- Guides the sliding, sprung stem of a suction cup; 400 a year.
- Holder: a split 12 mm bore, 28 mm long. Its front face is the datum. Pinch screws cross 7.5 and 20.5 mm behind it.
- Stem: 6 mm in front, stepping down to 5 mm at 3 mm behind the datum when out. It moves back 15 mm and must stop there against this part.
- Outer stop: a nylon washer and clip on the stem, 1.7 mm thick together, pulled against this part's rear end. At rest they should lie inside the holder.
- Bushes, bought: 6 × 8 × 6 mm and 5 × 7 × 5 mm, pressed in.
- Spring: 10 mm outside, pushing 5 to 11.5 N on the front.
- Side load: 9 N, 79 mm ahead of the datum.

Side load on a long stem calls for bushes far apart. One goes in each end of the sleeve, 23.5 mm between centres, and the front one then carries 9 × 102 / 23.5 = 39 N.

The shank is 25.5 mm long, so it runs 5 mm past the rear pinch screw and still leaves 2.5 mm in the holder for washer and clip. Its wall is about 2 mm at the front bush and thicker behind, enough to be pinched.

Between the bushes a 6.5 mm room lets the stem's thick part slide back. It ends 18 mm behind the datum at a web bored 5.2 mm, where the stem's shoulder stops after 15 mm.

A 15 mm hexagon, 3.5 mm long, rests on the holder and seats the spring. I turn the sleeve from C360 brass hexagon bar, which cuts cleanly for the bush seats, and nickel plate it.

The model, in build123d:

```python
"""Stem sleeve."""

import math
from build123d import *

PLAY = 0.04  # off every shaft that turns or slides in its bore, as finished
COAT = 0.01
COATED_PLAY = PLAY + 2 * COAT  # as cut, with room for the nickel plate
LEAD = 0.5  # lead-in at bores and shaft ends
POINT = 140  # drill point
PIN_LEAD = 0.3
ARM = dict(d=12, length=94, face=5, flat=22, screws=15)
SLEEVE_HEX, SLEEVE_HEX_L = 15, 3.5
SLEEVE_L = 25.5  # it runs 5 past the rear pinch screw, and leaves room in the clamp for the stop washer and clip
STEM_D = 6
STEM_STROKE = 15
STEM_TAIL_D, STEM_SHOULDER, SLEEVE_ROOM, SLEEVE_WEB = 5, -3, 6.5, 5.2  # the shoulder meets the web at the end of the stroke
STEM_BUSH, TAIL_BUSH = (STEM_D, 8, 6), (STEM_TAIL_D, 7, 5)
DOWN = (Align.CENTER, Align.CENTER, Align.MAX)


def face_at(point, normal):
    return Plane(origin=point, z_dir=normal)


def drill(face, d, depth, point=POINT):
    """A hole with its full diameter to depth, ending in the drill's point."""
    with Locations(face):
        Cylinder(d / 2, depth, align=DOWN, mode=Mode.SUBTRACT)
    if point < 180:
        with Locations(face.offset(-depth)):
            Cone(0, d / 2, d / 2 / math.tan(math.radians(point / 2)), align=DOWN, mode=Mode.SUBTRACT)


def lead_in(face, d, size=LEAD):
    with Locations(face):
        Cone(d / 2 - size, d / 2 + size, 2 * size, align=DOWN, mode=Mode.SUBTRACT)


def half_section(points):
    """The face between a run of (radius, z) points, to revolve about z."""
    with BuildSketch(Plane.XZ) as section:
        with BuildLine():
            Polyline(*points, close=True)
        make_face()
    return section.sketch


def hexagon(across, length, z=0):
    """A length of hexagon bar with its corners turned off at both ends."""
    flat, corner = across / 2, across / math.sqrt(3)
    drop = (corner - flat) * math.tan(math.radians(30))
    with BuildPart() as nut:
        with BuildSketch(Plane.XY.offset(z)):
            RegularPolygon(flat, 6, major_radius=False)
        extrude(amount=length)
        rim = [(flat - 0.1, z), (corner + 0.1, z + drop + 0.1), (corner + 0.1, z + length - drop - 0.1), (flat - 0.1, z + length)]
        revolve(half_section([(0, z), *rim, (0, z + length)]), axis=Axis.Z, mode=Mode.INTERSECT)
    return nut.part


with BuildPart() as sleeve:
    add(hexagon(SLEEVE_HEX, SLEEVE_HEX_L))
    Cylinder((ARM["d"] - COATED_PLAY) / 2, SLEEVE_L, align=DOWN)
    chamfer(sleeve.faces().sort_by(Axis.Z)[0].edges(), LEAD)
    front, rear = Plane.XY.offset(SLEEVE_HEX_L), face_at((0, 0, -SLEEVE_L), (0, 0, -1))
    for mouth, (_, seat, length) in ((front, STEM_BUSH), (rear, TAIL_BUSH)):
        drill(mouth, seat, length, 180)
        lead_in(mouth, seat, PIN_LEAD)
    drill(front, SLEEVE_ROOM, SLEEVE_HEX_L - STEM_SHOULDER + STEM_STROKE, 180)
    Hole(SLEEVE_WEB / 2)

result = sleeve.part
```
